Each plate magazine needs an identity field, at least 45 x 20 mm, that a laboratory can print or write on and read at the dock. It goes on a flat, black anodised aluminium face with 79 x 63 mm clear, is wiped often with water, mild detergent or 70% ethanol at 4 to 40 °C, and 400 are used a year.

Frequent wiping decides this part: paper would soak, and a raised plate would collect dirt round its edge. White polyester film, 0.2 mm thick with its own adhesive, stands water and ethanol and shows up on the black face.

At 51 x 26 mm it leaves a 3 mm margin round the 45 x 20 mm field. Centred on the face, it stays 14 mm from the ends and 18.5 mm from the top and bottom. The corners are rounded to 3 mm, because a square corner is where a cloth starts to lift the film.

It is laser-cut from sheet, which needs no cutting die for 400 a year.

CAD program (build123d, mm):

```python
"""Label."""

from build123d import *

LABEL_L = 51
LABEL_W = 26
LABEL_R = 3
LABEL_T = 0.2

with BuildPart() as label:
    with BuildSketch():
        RectangleRounded(LABEL_L, LABEL_W, LABEL_R)
    extrude(amount=LABEL_T)

result = label.part
```
